Design the large gear of a spur stage that turns a robot's base axis. It runs in grease round a fixed Ø50 cable tube. Datum: the gear's lower face, z up.

- **Pinion:** 23 teeth, module 2, 20°, 18 wide, on a shaft 101 from the gear's axis.
- **Below:** a reducer's input hub, with a Ø62 spigot 8 high and six M5 threads on Ø78.
- **Above:** a ball bearing 60 × 78 × 10, with its inner ring from z = 20 to 30. The inner ring has the turning load and must sit tight.
- **Room:** Ø170 round the teeth, with a ceiling at z = 20 outside the bearing.

The hub takes 13 N m continuously and 38 N m at peak, at up to 1,030 rpm, in both directions. Play in the teeth shows at the robot's tool, so keep it small. Yearly need: 1,500.

A centre distance of 101 mm at module 2 means 101 teeth in the pair, so this gear has 78. Its tip circle is Ø160, which leaves 5 mm to the chamber wall. At peak the teeth carry 38 / 0.078 = 490 N over 16 mm of width. Tempered 42CrMo4 is chosen for that.

The blank is turned. The Ø62 bore and the bearing journal are ground, and the teeth are hobbed last from the ground bore, so they run true to it. No heat treatment follows that could distort them. Each tooth is cut 0.07 mm thin for running play.

The journal is Ø60.02, a press fit in the ring, against a Ø65 shoulder at z = 20. Above the register the bore is Ø53, clear of the fixed tube by 1.5 mm. The six M5 heads sink into counterbores 6 mm deep, so nothing stands above the gear's face.

CAD program (build123d, mm):

```python
"""Centre gear."""

import math
from typing import NamedTuple
from build123d import *

UP = (0, 0, 1)
REAR = (1, 0, 0)
FAR = (0, 1, 0)


def facing(origin, normal):
    return Plane(origin, x_dir=FAR if normal[0] else REAR, z_dir=normal)


def polar(radius, angle):
    return radius * math.cos(math.radians(angle)), radius * math.sin(math.radians(angle))


def ring(pcd, count, start=0):
    return [polar(pcd / 2, start + 360 * k / count) for k in range(count)]


def grid(dx, dy, x=0, y=0):
    return [(x + u * dx / 2, y + v * dy / 2) for u, v in ((1, -1), (1, 1), (-1, 1), (-1, -1))]


class Seat(NamedTuple):
    """A round cut, depth below its plane and over above it. Inside the diameter cored there is no metal."""
    name: str
    plane: Plane
    d: float
    depth: float
    cored: float = 0
    lead: float = 0
    over: float = 0


class Flat(NamedTuple):
    """A milled face on its plane: a rectangle with round corners, cleared up to over."""
    name: str
    plane: Plane
    centre: tuple
    size: tuple
    corner: float
    over: float


class Holes(NamedTuple):
    """Holes below a plane. With a pitch they are tapped, and depth is that of the thread."""
    name: str
    plane: Plane
    points: list
    d: float
    depth: float
    pitch: float = 0
    reamed: bool = False


LEAD = 0.6
CLEAR = {3: 3.4, 4: 4.5, 5: 5.5, 6: 6.6, 8: 9, 10: 11, 14: 15.5}
MODULE = 2
WHEEL_Z = 78
BACKLASH = 0.07
WHEEL_AT, WHEEL_W, WHEEL_BORE, WHEEL_SCREWS = 285, 16, 62, ring(78, 6)
WHEEL_BEARING, WHEEL_JOURNAL, WHEEL_SHOULDER, WHEEL_HUB_BORE, WHEEL_REGISTER = (60, 78, 10), 60.02, 65, 53, 9  # the bearing above the gear, pressed on an m5 journal
CHAMBER_TOP = 305


def tangents(circles, inset=0):
    """Start, middle and end of each arc of a band laid anticlockwise round circles (x, y, r); r < 0 is a hollow."""
    normals = []
    for (x, y, r), (u, v, s) in zip(circles, circles[1:] + circles[:1]):
        normals.append(math.degrees(math.atan2(v - y, u - x) - math.acos((r - s) / math.hypot(u - x, v - y))))
    arcs = []
    for k, (x, y, r) in enumerate(circles):
        sweep = (normals[k] - normals[k - 1]) % 360 - (360 if r < 0 else 0)
        arcs.append([Vector(x, y) + Vector(polar(r - inset, normals[k - 1] + sweep * f)) for f in (0, 0.5, 1)])
    return arcs


def outline(circles, inset=0):
    arcs = tangents(circles, inset)
    return Wire([e for a, b in zip(arcs, arcs[1:] + arcs[:1]) for e in (Edge.make_three_point_arc(*a), Edge.make_line(a[2], b[0]))])


def stack(plane, levels):
    """A ruled loft through levels (height, circles, inset)."""
    return Solid.make_loft([plane.offset(h) * outline(circles, inset) for h, circles, inset in levels], ruled=True)


def prism(plane, circles, *levels):
    return stack(plane, [(h, circles, inset) for h, inset in levels])


def corners(w, h, r, x=0, y=0):
    return [(u, v, r) for u, v in grid(w - 2 * r, h - 2 * r, x, y)]


def turned(plane, profile, arc=360):
    """A profile of points (radius, height) or (radius, height, fillet), revolved about the plane's normal."""
    with BuildPart() as body:
        with BuildSketch(Plane.XZ) as section:
            with BuildLine():
                Polyline([p[:2] for p in profile], close=True)
            make_face()
            for r, h, radius in (p for p in profile if len(p) > 2):
                fillet(section.vertices().sort_by_distance((r, h, 0))[0], radius)
        revolve(axis=Axis.Z, revolution_arc=arc)
    return plane.location * body.part.solid()


def drill_size(holes):
    """Diameter and full depth of the drill that goes first."""
    if holes.pitch:
        return round(holes.d - holes.pitch + 0.01, 1), holes.depth + 2 * holes.pitch
    return (holes.d - 0.2, holes.depth + 1) if holes.reamed else (holes.d, holes.depth)


def cutters(cut):
    if isinstance(cut, Flat):
        return [prism(cut.plane, corners(*cut.size, cut.corner, *cut.centre), (0, 0), (cut.over, 0))]
    if isinstance(cut, Seat):
        r = cut.d / 2
        mouth = [(r, -cut.lead), (r + cut.lead + 0.2, 0.2), (0, 0.2)] if cut.lead else [(r, cut.over), (0, cut.over)]
        return [turned(cut.plane, [(0, -cut.depth), (r, -cut.depth), *mouth])]
    d, depth = drill_size(cut)
    step = [(d / 2, -cut.depth), (cut.d / 2, -cut.depth)] if d < cut.d else []
    hole = turned(Plane.XY, [(0, -depth - 0.3 * d), (d / 2, -depth), *step, (cut.d / 2, 1), (0, 1)])
    return [cut.plane.location * Pos(x, y) * hole for x, y in cut.points]


def machine(cuts):
    """Cuts the seats, faces and holes out of the part that is being built."""
    for kind in (Flat, Seat, Holes):
        if tools := [tool for cut in cuts if isinstance(cut, kind) for tool in cutters(cut)]:
            add(tools, mode=Mode.SUBTRACT)


TOP_SIDE = facing((0, 0, 0), UP)


def tooth_gaps(teeth, width):
    """The gaps of an involute spur gear of 20 degrees, with a tooth on +x."""
    pitch = MODULE * teeth / 2
    base, root, tip = pitch * math.cos(math.radians(20)), pitch - 1.25 * MODULE, pitch + 1.1 * MODULE
    involute = lambda r: math.tan(a := math.acos(min(base / r, 1))) - a
    half = lambda r: math.degrees((math.pi * MODULE / 2 + BACKLASH) / (2 * pitch) + involute(r) - involute(pitch))
    radii = [max(base, root) + (tip - max(base, root)) * k / 5 for k in range(6)]
    with BuildPart() as gap:
        with BuildSketch(Plane.XY.offset(-1)):
            with BuildLine():
                low, high = [Spline([polar(r, way * half(r)) for r in radii]) for way in (-1, 1)]
                Line(low @ 1, high @ 1)
                Polyline(low @ 0, *([polar(root, -half(root)), polar(root, half(root))] if root < base else []), high @ 0)
            make_face()
        extrude(amount=width + 1.5, dir=UP)
    return [Rot(0, 0, (k + 0.5) * 360 / teeth) * gap.part for k in range(teeth)]


def wheel_profile():
    bore, tip, hub_bore, journal = WHEEL_BORE / 2, MODULE * (WHEEL_Z + 2) / 2, WHEEL_HUB_BORE / 2, WHEEL_JOURNAL / 2
    shoulder = CHAMBER_TOP - WHEEL_AT
    end = shoulder + WHEEL_BEARING[2]
    return [(bore + LEAD, 0), (tip, 0), (tip, WHEEL_W), (WHEEL_SHOULDER / 2 + 1, WHEEL_W), (WHEEL_SHOULDER / 2, WHEEL_W + 1), (WHEEL_SHOULDER / 2, shoulder), (journal, shoulder), (journal, end - 1), (journal - LEAD, end),
            (hub_bore, end), (hub_bore, WHEEL_REGISTER), (bore, WHEEL_REGISTER), (bore, LEAD)]


WHEEL_CUTS = [Holes("screw holes", TOP_SIDE.offset(WHEEL_W), WHEEL_SCREWS, CLEAR[5], WHEEL_W + 0.5), *[Seat("counterbore", facing((*at, WHEEL_W), UP), 10, 6) for at in WHEEL_SCREWS]]

with BuildPart() as wheel:
    add(turned(Plane.XY, wheel_profile()))
    machine(WHEEL_CUTS)
    add(tooth_gaps(WHEEL_Z, WHEEL_W), mode=Mode.SUBTRACT)

result = wheel.part
```
